Inside a robot's base a braided cable harness hangs in a loop, rises through a steel tube and enters a cast turret. It twists up to ±170° thousands of times a day. The liner must keep it off every metal edge on that way, and leave it as much room as possible.

Fixed sizes, measured from the tube's top face:
- tube bore 27 mm, down to 103.8 mm below;
- a recess in the tube's top, 36.4 mm wide and 2 mm deep;
- the turret's roof 0.25 mm above, with a 31 mm hole that runs on to 14.7 mm above;
- the surrounding gear case ends 104.3 mm below.

The liner must stay in place without tools or glue, and lift out when the turret is off. Needed: 1,000 a year.

Acetal slides well against a braid and turns cleanly, so I turn the liner from acetal tube. A mould would hardly pay for one plain sleeve at 1,000 a year.

The outside is 26.8 mm, which drops into the 27 mm tube by hand. A 23 mm bore leaves a wall of 1.9 mm, enough to round both mouths at 1.5 mm. Those mouths are where the harness bends and rubs.

The liner is 124 mm long. It stands out 6.5 mm below the steel tube and ends 13.7 mm above it, close to the top of the turret's hole, so at both ends the cables bend over rounded plastic. A collar 36 mm wide and 2 mm thick lies in the tube's recess. The turret's roof, with its smaller hole, holds it down with 0.25 mm of play.

The model, in CadQuery:

```python
"""Cable liner. Keeps the harness off the steel tube and the cast turret, which hold its collar between them.

Heights count up from the underside of the robot's base; the tube's top face lies at 246.3.
"""

import cadquery as cq

R1_OUT = 40
BASE_TOP = 202
TUBE_COLLAR = 3
TURRET_SEAT = BASE_TOP + R1_OUT
COLLAR_TOP = TURRET_SEAT + TUBE_COLLAR
TUBE_TOP = COLLAR_TOP + 1.3
LINER_D = 26.8
LINER_BORE = 23
LINER_END = 136
LINER_TOP = 260
LINER_LIP = 1.5
LINER_COLLAR_D = 36
LINER_COLLAR = 2

LINER_SEAT = TUBE_TOP - LINER_COLLAR

collar = cq.Workplane("XY").workplane(offset=LINER_SEAT).circle(LINER_COLLAR_D / 2).extrude(LINER_COLLAR)

liner = (
    cq.Workplane("XY")
    .workplane(offset=LINER_END)
    .circle(LINER_D / 2)
    .extrude(LINER_TOP - LINER_END)
    .union(collar)
    .faces(">Z")
    .workplane()
    .hole(LINER_BORE)
    .edges("%CIRCLE")
    .edges(cq.selectors.RadiusNthSelector(0))
    .fillet(LINER_LIP)
)

result = liner
```
